- Holds a hydraulic shock absorber that catches a gantry's ram when it overruns upward.
- Datum: the carriage plate's front face and the absorber's upright axis.
- The absorber has an M24 × 1.5 body 100 mm long, axis 60 mm from the plate, plunger down. An ear on the rising ram pushes it up with 4.4 kN.
- The plate has holes for four M8 screws, at ±10 mm across and two heights 30 mm apart.
- Room: the ram's back passes 85 mm from the plate. Beside the axis, the ram's rack passes at 28 mm and a fixed roller flange lies at 24 mm.
- Absorber height must be adjustable.
- Two per machine, 60 a year; indoors, coolant mist.

The space is a slot between rack and roller flange, so the block is a compact 80 × 40 × 50 mm, milled from 6061. It keeps 5 mm from the ram's back, 8 mm from the rack and 4 mm from the flange.

The M24 × 1.5 thread runs through the full 50 mm height. The absorber screws up or down in it and is held by a lock nut. At least 8 mm of wall remains round the thread, and the free corners are rounded to 12 mm.

The push acts 60 mm from the plate: 4.4 kN × 60 mm over 40 × 50²/6 mm³ is 16 N/mm². Standing the foot's longer side upright puts the M8 rows 30 mm apart, so the lower screws see only about 3 kN each. Their threads are 23 mm deep, because aluminium needs more engagement than steel.

The part in OpenSCAD (millimetres):

```openscad
// Buffer block.

$fn = 96;
eps = 1;

RAM_BUFFER = 24;  // thread of the shock absorber
CATCH = [80, 40, 50];
CATCH_CORNER = 12;
CATCH_REACH = 60;
CATCH_SCREWS = [for (y = [-10, 10], z = [10, 40]) [y, z]];
SCREW = 8;
SCREW_PITCH = 1.25;
SCREW_DEPTH = 23;

function tap_drill(d, pitch) = round(10 * (d - pitch + 0.01)) / 10;

// A blind tapped hole up from the origin: thread, pilot drill and its tip.
module tapped_hole(d, pitch, depth) {
    r = tap_drill(d, pitch) / 2;
    drill_depth = depth + 3 * pitch;
    rotate_extrude()
        polygon([
            [0, -eps], [d / 2, -eps], [d / 2, depth], [r, depth],
            [r, drill_depth], [0, drill_depth + 0.6 * r]
        ]);
}

module catch_outline() {
    hull() {
        translate([-CATCH[0] / 2, -CATCH[1] / 2])
            square([CATCH[0] / 2, CATCH[1]]);
        for (side = [-1, 1])
            translate([-CATCH[0] + CATCH_CORNER, side * (CATCH[1] / 2 - CATCH_CORNER)])
                circle(r = CATCH_CORNER);
    }
}

difference() {
    linear_extrude(height = CATCH[2])
        catch_outline();

    translate([-CATCH_REACH, 0, -eps])
        cylinder(d = RAM_BUFFER, h = CATCH[2] + 2 * eps);

    for (p = CATCH_SCREWS)
        translate([0, p[0], p[1]])
            rotate([0, -90, 0])
                tapped_hole(SCREW, SCREW_PITCH, SCREW_DEPTH);
}
```
